A pivot pin joins two arms of a scissor lift. It goes in from outside, and only its outer end can be reached in service. Depths are from the outer arm's face.

- 0 to 44: boss of the outer arm, 30 mm bore. The pin stands still in it.
- 47 to 67 and 69 to 89: two greased bushes, 30 mm bore, in the inner arm's boss, which ends at 90.
- An end plate, held by an M8 bolt, closes the inner end 2 mm beyond that boss.
- Outside, a 6 mm keeper plate with a 20 mm hole is welded to the pin and stops it from turning.
- Grease comes from a flush M6 nipple and must reach the gap between the bushes.

The arms turn 90 degrees against each other under up to 33.5 kN across the pin, 100,000 times. 2000 a year.

The pin is 92 mm long under its shoulder, with a 20 mm spigot for the keeper. Shear between the bosses is 33,500 N over 668 mm², or 50 N/mm². Bending is harder on it, as the pin stands out of one boss and the bushes' load centres at 68 mm depth, 24 mm beyond that boss: 33,500 N x 24 mm over 2,630 mm³ is 306 N/mm². Wear matters as well, as the bushes swing under 28 N/mm². So I choose 42CrMo4, quenched and tempered, which yields at 750 N/mm², turned, with the journal induction hardened and then ground to 29.95 mm.

This steel cracks beside a cold weld. So the spigot is preheated to about 250 °C before the keeper is welded on, and cools slowly, while the journal is kept below 150 °C to stay hard.

Grease has to travel from the outer face to 68 mm depth. A 5 mm bore runs in from the nipple and meets a 6.8 mm bore from the other end. That second bore is also the core of the M8 thread, whose bolt closes it. A 3 mm cross hole then opens on both sides of the pin, exactly between the bushes, so one stroke of the gun feeds both.

A 1.5 mm chamfer at the inner end leads the pin through the bushes.

The part in OpenSCAD (millimetres):

```openscad
// Short pin. Its journal is hardened. Grease runs from the spigot to the gap between the two bushes.

$fn = 96;
eps = 0.01;

M6_TAP_DRILL = 5;
M8_TAP_DRILL = 6.8;
DRILL_POINT = tan(20) / 2;  // of a 140 degree drill, in diameters
FIT = 0.05;  // taken off shafts that run or slip
INNER_Y = 210;
OUTER_Y = 260;
ARM_W = 40;
BOSS_L = 44;
PIN_D = 30;
PIN_SPIGOT = 20;
PIN_FLOAT = 2;
PIN_TAP = 20;
PIN_LEAD = 1.5;
// in the short pins: depths from the nipple's seat, and the cross hole
GREASE_WAY = 36;
GREASE_TAP = 7;
GREASE_HOLE = 3;
KEEPER_T = 6;
INNER_CLEAR = 2 * INNER_Y - ARM_W;
OUTER_FACE = OUTER_Y + ARM_W / 2;
SHORT_PIN_L = OUTER_FACE - INNER_CLEAR / 2 + PIN_FLOAT;
GREASE_Z = PIN_FLOAT + BOSS_L / 2 - SHORT_PIN_L;

// The room that a hole of [diameter, depth] steps takes, from z = 0 down.
module stepped_hole(steps) {
    last = steps[len(steps) - 1];
    walls = [
        for (i = [0 : len(steps) - 1])
            for (z = [i == 0 ? eps : -steps[i - 1][1], -steps[i][1]])
                [steps[i][0] / 2, z]
    ];
    rotate_extrude()
        polygon(concat([[0, eps]], walls, [[0, -last[1] - DRILL_POINT * last[0]]]));
}

// The shoulder lies on z = 0; the spigot above it is welded into the keeper.
module pin(d, length, spigot_d, spigot_l, spigot_chamfer = 1) {
    r = (d - FIT) / 2;
    spigot_r = spigot_d / 2;
    rotate_extrude()
        polygon([
            [0, -length],
            [r - PIN_LEAD, -length],
            [r, -length + PIN_LEAD],
            [r, 0],
            [spigot_r, 0],
            [spigot_r, spigot_l - spigot_chamfer],
            [spigot_r - spigot_chamfer, spigot_l],
            [0, spigot_l]
        ]);
}

difference() {
    pin(PIN_D, SHORT_PIN_L, PIN_SPIGOT, KEEPER_T);

    translate([0, 0, KEEPER_T])
        stepped_hole([[6, GREASE_TAP], [M6_TAP_DRILL, GREASE_WAY]]);  // M6

    translate([0, 0, -SHORT_PIN_L])
        rotate([180, 0, 0])
            stepped_hole([[8, PIN_TAP], [M8_TAP_DRILL, SHORT_PIN_L + KEEPER_T - GREASE_WAY]]);  // M8

    translate([0, 0, GREASE_Z])
        rotate([90, 0, 0])
            cylinder(d = GREASE_HOLE, h = PIN_D + 2, center = true);
}
```
